The body is the open-fronted case of an indoor electrical switch weighing 30 kg, IP40 once closed. 2,000 a year.

Datum: outer back face (h), handle end (y), centre line (a). Sizes in mm.
- The cover's skirts are 422 x 553 inside, its underside at h 284.5. A 1.5 wall closes each end within them.
- Each wall takes M5 screws at a ±196.5, h 36, 114, 258, and at h 10.5, a ±58, ±172.
- Through the back: an insulator 87 x 180 centred at y 197; a moving tail within a -50 to -10, y 93 to 96.
- Back screws, M5 or 4.8: (±142, 120), (±142, 405), (±51, 123.5), (±51, 270.5), (-42, 457), (6, 457). M6: (±35, 66), (85, 485).
- Side at +a: a 46 spigot at y 175, h 173; conduit of trade size 1-1/2 to 3-1/2 at (y 471, h 192) and (355, 109).
- The shop's turret cannot shear a ring inside a ring.

One sheet can form the back and both sides, leaving the ends open for walls that are screwed on. I use 1.5 mm DC01 steel, laser cut, bent, welded at the back corners and powder coated. The body is 420 mm wide, 548 long and 283.5 high, which leaves 1 mm to the cover on each side.

Narrow flanges turn in round both ends, with 6.4 mm holes for clinch nuts, because 1.5 mm sheet is too thin to tap for M5. Their corners are cut at 45 degrees, so that neighbouring flanges do not collide.

Five conduit sizes share each entry as concentric rings. The turret cannot make them, so the laser cuts 1.1 mm slits. Each ring hangs on one 5 mm tie and two thinner ones, which grow from 1.2 mm at the innermost ring to 3.6 mm at the outermost, so that the inner rings break out first. The slits need a seal inside to reach IP40: a separate self-adhesive polycarbonate disc, 120 mm across and 0.5 mm thick, is stuck over each entry after coating, with 7.5 mm to hold by all round the outermost ring. Bending alone also misses IP40 at the four back corners: where three bends meet, it leaves a hole that lets in a 1.5 mm wire, and a 1 mm wire must be kept out. So these corners are welded shut and ground flush before coating.

CAD program (build123d, mm):

```python
"""Body."""

from math import cos, degrees, radians, sin
from build123d import *

SHEET = 1.5
PLATE = 3
BEND = 2 * SHEET
CLEAR5 = 5.5
CLEAR6 = 6.6
CLINCH_NUT = 6.4
O, SIDES = Location(), (1, -1)


def polar(r, angle, about=(0, 0)):
    return about[0] + r * cos(radians(angle)), about[1] + r * sin(radians(angle))


LENGTH = 548
HALF = 210
RIM = 283.5
SIDE_SCREWS, SIDE_SCREW_A, BACK_SCREWS, BACK_SCREW_H = (36, 114, 258), 196.5, (-172, -58, 58, 172), 10.5
KNOCKOUTS, KNOCKOUT_RINGS = ((192, 471), (109, 355)), (51, 64, 76, 92, 105)  # conduit 1-1/2 to 3-1/2
SLIT = 1.1
WIDE_TIE = 5
KNOCKOUT_TIES = (1.2, 1.8, 2.4, 3, 3.6)
OUTLET_Y = 197
EARTH_Y = 66
EARTH_BOLTS = (35, -35)
HUB_X = -173
HUB_Y = 175
SPIGOT_D = 46
TAIL_Y = 93
TAIL_SLOT = (-52, -9)
FOOT_A = 142
FOOT_SCREWS = (120, 405)
STAB_PITCH = 49
STAB_STEP = 12
NOSE = (87, 180)
STABS = [(k * STAB_STEP, OUTLET_Y + n * STAB_PITCH) for k, n in ((1.5, -0.5), (0.5, -1.5), (-0.5, 0.5), (-1.5, 1.5))]  # A, B, C, N
CLAMP_POSTS = [(a, y) for y in (1.5 * STAB_PITCH, -1.5 * STAB_PITCH, -20) for a in (-51, 51)]
STAB_POSTS = CLAMP_POSTS[:4]
NEUTRAL, NEUTRAL_SCREWS, EARTH_LUG = (STABS[3][0], 485), ((-24, -28), (24, -28)), (85, 485)


def rect(x0, y0, x1, y1, r=0):
    return [(x0, y0, r), (x1, y0, r), (x1, y1, r), (x0, y1, r)]


def tongue(x0, x1, length, r=0):
    return [(x0, 0), (x1, 0), (x1, length, r), (x0, length, r)]


def sized(points, d):
    return [(x, y, d) for x, y in points]


def pad(place, amount, outline, holes=(), taper=0, mode=Mode.ADD):
    """Extrudes an outline of (x, y) or (x, y, corner radius), with holes (x, y, d)."""
    with BuildSketch() as sketch:
        Polygon(*[p[:2] for p in outline], align=None)
        for x, y, r in (p for p in outline if any(p[2:])):
            fillet(sketch.vertices().sort_by_distance((x, y, 0))[0], r)
        for x, y, d in holes:
            with Locations((x, y)):
                Circle(d / 2, mode=Mode.SUBTRACT)
    extrude(place * sketch.face(), amount, dir=Plane(place).z_dir, taper=taper, mode=mode)


def cut(place, amount, outline, taper=0):
    pad(place, amount, outline, taper=taper, mode=Mode.SUBTRACT)


def flange(place, turn, at, angle, t, outline, holes=(), r=None):
    """Bends a flange off the edge y = at of the turned sheet, along the outline's first side, and returns its place."""
    centre = t + (r or t) if angle > 0 else -(r or t)
    axis = place * Rot(Z=turn) * Pos(0, at, centre)
    root = Wire.make_polygon([(x, 0, z - centre) for x, z, _ in rect(outline[0][0], 0, outline[1][0], t)])
    revolve(axis * Face(root), Axis(axis.position, Plane(axis).x_dir * angle), abs(angle))
    place = axis * Rot(X=angle) * Pos(0, 0, -centre)
    pad(place, t, outline, holes)
    return place


def arc(r, start, sweep):
    return Edge.make_three_point_arc(*[polar(r, start + sweep * k / 2) for k in range(3)])


w, l, d, lip, gap = HALF - BEND, LENGTH / 2 - BEND, RIM - BEND, 19, 0.4
screws = [(s * FOOT_A, y) for s in SIDES for y in FOOT_SCREWS] + [(a, OUTLET_Y + y) for a, y in STAB_POSTS]
screws += [(NEUTRAL[0] + a, NEUTRAL[1] + y) for a, y in NEUTRAL_SCREWS]
with BuildPart() as p:
    pad(O, SHEET, rect(-w, BEND, w, LENGTH - BEND),  # holes in the back
        sized(screws, CLEAR5) + sized([EARTH_LUG] + [(a, EARTH_Y) for a in EARTH_BOLTS], CLEAR6))
    cut(Pos(0, OUTLET_Y), SHEET, rect(-NOSE[0] / 2 - 0.4, -NOSE[1] / 2 - 0.4, NOSE[0] / 2 + 0.4, NOSE[1] / 2 + 0.4, 5))
    cut(Pos(0, TAIL_Y), SHEET, rect(TAIL_SLOT[0], -1, TAIL_SLOT[1], PLATE + 1, 1))
    for turn in (0, 180):
        flange(Pos(0, LENGTH / 2), turn, l, 90, SHEET, [(gap - w, 0), (w - gap, 0), (w - gap - lip, lip), (gap + lip - w, lip)],
               [(a, BACK_SCREW_H - BEND, CLINCH_NUT) for a in BACK_SCREWS])
    for turn, holes in ((90, []), (-90, [(LENGTH / 2 - HUB_Y, -HUB_X - BEND, SPIGOT_D + 0.5)])):
        side = flange(Pos(0, LENGTH / 2), turn, w, 90, SHEET, tongue(-l, l, d), holes)
        for s in SIDES:
            flange(side, 90 * s, l, 90, SHEET, [(s * gap, 0), (s * d, 0), (s * d, lip), (s * (gap + lip), lip)],
                   [(s * (h - BEND), w - SIDE_SCREW_A, CLINCH_NUT) for h in SIDE_SCREWS])
    # Weld shuts the back corners, where three bends meet; it is drawn 0.1 short of flush
    with Locations(*[(s * w, y, BEND) for s in SIDES for y in (BEND, LENGTH - BEND)]):
        Sphere(BEND - 0.1)
    # The turret shears no ring inside another, so they are slit, and sealed from inside
    with BuildSketch() as slits:
        for d, tie in zip(KNOCKOUT_RINGS, KNOCKOUT_TIES):  # two more ties, wider from ring to ring, let the inner ones break first
            short = [degrees((wide + SLIT) / (d - SLIT)) for wide in (WIDE_TIE, tie, tie, WIDE_TIE)]
            for k in range(3):
                SlotArc(arc((d - SLIT) / 2, 90 + 120 * k + short[k], 120 - short[k] - short[k + 1]), SLIT)
    for h, y in KNOCKOUTS:
        extrude(Pos(HALF, y, h) * Rot(Y=-90) * slits.sketch, SHEET, dir=(-1, 0, 0), mode=Mode.SUBTRACT)

result = p.part
```
